Design the housing that carries a floor robot's left drive wheel and swings with it. Datum: wheel axle; x to the tail, y up, z outward from the housing's inboard face, all in mm.

- Pivot: 4 mm pin at (-60, -5); the arm drops 21°.
- Spring: pulls 10 N tailward at (-57, 34.5), z = 7.5.
- Motor: on the inboard face at (-50.4, 13.5), with a 10 mm boss and two M2.5 threads 16 apart.
- Gears: 28.4 over the tips, between z = 2.1 and 13.45. Two turn on 2 mm pins, 14 long, at (-33.6, 9) and (-16.8, 4.5). The wheel's gear has a 5 mm journal at (0, 0), ending at z = 2.05.
- A separate lid closes the housing at z = 13.7 and steadies pins and axle.

The bay allows z = -1 to 16.5, motor apart. The wheel, centred at z = 26, carries 15.5 N and up to 0.4 N m. Expect grease, dust and hair. We need 100,000 yearly.

One piece has to hold four gear axes, the motor, the pivot and the spring in line, so I mould it in PC-ABS as an open tray. The outline follows the gears at a radius of 16.7 mm. Walls of about 1.6 mm leave some 0.7 mm round the gear tips.

The parting plane is z = 7.5, the spring's plane. The 3.6 mm thick horn is centred there, so the pull doesn't twist it. At its root the stress is about 10 N × 8 mm / 46 mm³ = 1.7 MPa, low enough for a load that never rests.

The pivot bore is 4.15 mm at the parting and opens 0.5° toward both faces, so its core pins draw. Bosses hold the gear pins in 1.99 mm press holes. The axle's inboard journal runs in a blind bore, which keeps grease in.

Four cored holes take thread-forming screws for the lid; the motor's screws pass through 2.8 mm holes in the floor.

The part in FreeCAD (millimetres):

```python
"""Left gear case. The swinging arm, built for the left side with z across the robot."""

import math
import FreeCAD as App
import Part
from FreeCAD import Vector

SIDES = (-1, 1)  # left, right
THIN = 1.8
DRAFT = 1.0
FINE = 0.5
PILOT = {2.0: 1.6, 2.2: 1.75, 2.6: 2.1, 2.9: 2.3}  # cored holes for thread-forming screws
MODULE = 0.6
PINION = 12
GEAR = 46
STEP = 2.6
CENTRES = MODULE * (PINION + GEAR) / 2
GEAR_ROOM = 15
CASE_R = 16.7
PLANE_A = 2.1
AXLE_X = 21
WHEEL_D = 68
AXLE_Z = WHEEL_D / 2
ARM_Y = 96
ARM_DEPTH = 13.7
ARM_RISE = 15
PIVOT = (-39, 29)
HORN = (-36, 68.5)
SPRING_Y = ARM_Y + 7.5


def polar(r, angle, at=(0, 0)):
    return at[0] + r * math.cos(math.radians(angle)), at[1] + r * math.sin(math.radians(angle))


def swung(point, about, angle):
    """A point in a plane, turned about another."""
    dx, dy = point[0] - about[0], point[1] - about[1]
    return polar(math.hypot(dx, dy), math.degrees(math.atan2(dy, dx)) + angle, about)


def link(circles, z, inset=0.0):
    """The outline round a straight chain of circles (x, y, r), with straight flanks between neighbours."""
    (xa, ya, _), (xb, yb, _) = circles[0], circles[-1]
    way = math.degrees(math.atan2(yb - ya, xb - xa))
    flanks = [math.degrees(math.acos((r0 - r1) / math.hypot(x1 - x0, y1 - y0)))
              for (x0, y0, r0), (x1, y1, r1) in zip(circles, circles[1:])]
    between = list(zip(circles[1:], flanks, flanks[1:]))
    arcs = [(circles[0], flanks[0], 360 - flanks[0])]
    arcs += [(c, -f0, -f1) for c, f0, f1 in between]
    arcs += [(circles[-1], -flanks[-1], flanks[-1])]
    arcs += [(c, f1, f0) for c, f0, f1 in reversed(between)]
    corners = [[Vector(*polar(r - inset, way + a, (x, y)), z) for a in (a0, (a0 + a1) / 2, a1)]
               for (x, y, r), a0, a1 in arcs]
    edges = []
    for k, (start, middle, end) in enumerate(corners):
        edges.append(Part.Arc(start, middle, end).toShape())
        edges.append(Part.LineSegment(end, corners[(k + 1) % len(corners)][0]).toShape())
    return Part.Wire(edges)


def prism(circles, z0, z1, lean=FINE):
    """A linked outline, true at z0 and extruded to z1; its sides lean in by the draft on the way."""
    inset = abs(z1 - z0) * math.tan(math.radians(lean))
    return Part.makeLoft([link(circles, z0), link(circles, z1, inset)], True, True)


def post(x, y, d, z0, z1, lean=FINE):
    """A round boss or core pin, d across at z0."""
    base, way, height = Vector(x, y, z0), Vector(0, 0, math.copysign(1, z1 - z0)), abs(z1 - z0)
    if not lean:
        return Part.makeCylinder(d / 2, height, base, way)
    return Part.makeCone(d / 2, d / 2 - height * math.tan(math.radians(lean)), height, base, way)


def pilot(x, y, d, z0, z1):
    """The cored hole for a thread-forming screw, with its lead-in at z0."""
    r, lead, taper = PILOT[d] / 2, math.copysign(0.3, z1 - z0), abs(z1 - z0) / 2 * math.tan(math.radians(FINE))
    profile = [(0, z0 - lead), (r + 0.35, z0 - lead), (r + 0.35, z0), (r + taper, z0 + lead), (r - taper, z1), (0, z1)]
    points = [Vector(x + px, y, pz) for px, pz in profile]
    face = Part.Face(Part.makePolygon(points + points[:1]))
    return face.revolve(Vector(x, y, 0), Vector(0, 0, 1), 360)


ARM_AXES = [polar(k * CENTRES, 180 - ARM_RISE) for k in range(4)]
ARM_SCREWS = [swung(p, (0, 0), -ARM_RISE) for p in ((-CENTRES / 2, 14.7), (-CENTRES / 2, -14.7), (-3 * CENTRES - 10.5, 0))] + [polar(17.6, -45)]
MOTOR_BOSS = 10
MOTOR_HOLES = 16
PIN_FEET = {2: 0.7, 1: 2}


def motor_holes(at, way):
    return [polar(MOTOR_HOLES / 2, way + a, at) for a in (-90, 90)]


def arm_outline(inset=0.0):
    return [(*ARM_AXES[0], CASE_R - inset), (*ARM_AXES[2], CASE_R - inset), (*ARM_AXES[3], 14 - inset)]


mid = SPRING_Y - ARM_Y
pivot, horn = [(x - AXLE_X, z - AXLE_Z) for x, z in (PIVOT, HORN)]

body = [prism(outline, mid, z, DRAFT)
        for outline in (arm_outline(), [(*pivot, 4.5), (*polar(6, -115, ARM_AXES[3]), 6)])
        for z in (0, ARM_DEPTH)]
body += [post(*ARM_SCREWS[3], 5, mid, z, DRAFT) for z in (0, ARM_DEPTH)]
case = body[0].multiFuse(body[1:]).removeSplitter()
case = case.multiFuse([prism([(*horn, 3.6), (*polar(8, 100, ARM_AXES[3]), 5)], mid, mid + s * 1.8) for s in SIDES])  # horn for the spring
case = case.removeSplitter()
case = case.cut(prism(arm_outline(CASE_R - GEAR_ROOM + 0.1), THIN, 15, -DRAFT))

bosses = [post(0, 0, 8.6, 1, PLANE_A + STEP - 0.4),
          post(*ARM_AXES[1], 5, 1, PLANE_A + STEP - 0.1),
          post(*ARM_AXES[2], 5, 1, PLANE_A - 0.1)]
bosses += [post(x, y, 4.1, ARM_DEPTH, 1, -0.7).common(prism(arm_outline(0.3), 0, 20, 0)) for x, y in ARM_SCREWS[:3]]
case = case.multiFuse(bosses).removeSplitter()

holes = [post(0, 0, 5.05, THIN, 9, -DRAFT)]
holes += [post(*ARM_AXES[k], 1.99, z, 9, 0) for k, z in PIN_FEET.items()]
holes += [post(*ARM_AXES[3], MOTOR_BOSS + 0.05, -1, 3, 0)]
holes += [post(x, y, 2.8, -1, 3, 0) for x, y in motor_holes(ARM_AXES[3], -ARM_RISE)]
holes += [pilot(x, y, 2.0, ARM_DEPTH, 5) for x, y in ARM_SCREWS]
holes += [post(*pivot, 4.15, mid, z, -FINE) for z in (-1, 15)]
holes += [post(*polar(15.4, -117.4, ARM_AXES[3]), 3, THIN, 15, -DRAFT)]
holes += [post(*horn, 2.4, 0, 12, 0)]
for hole in holes:
    case = case.cut(hole)

result = case.removeSplitter()
Part.show(result)
```
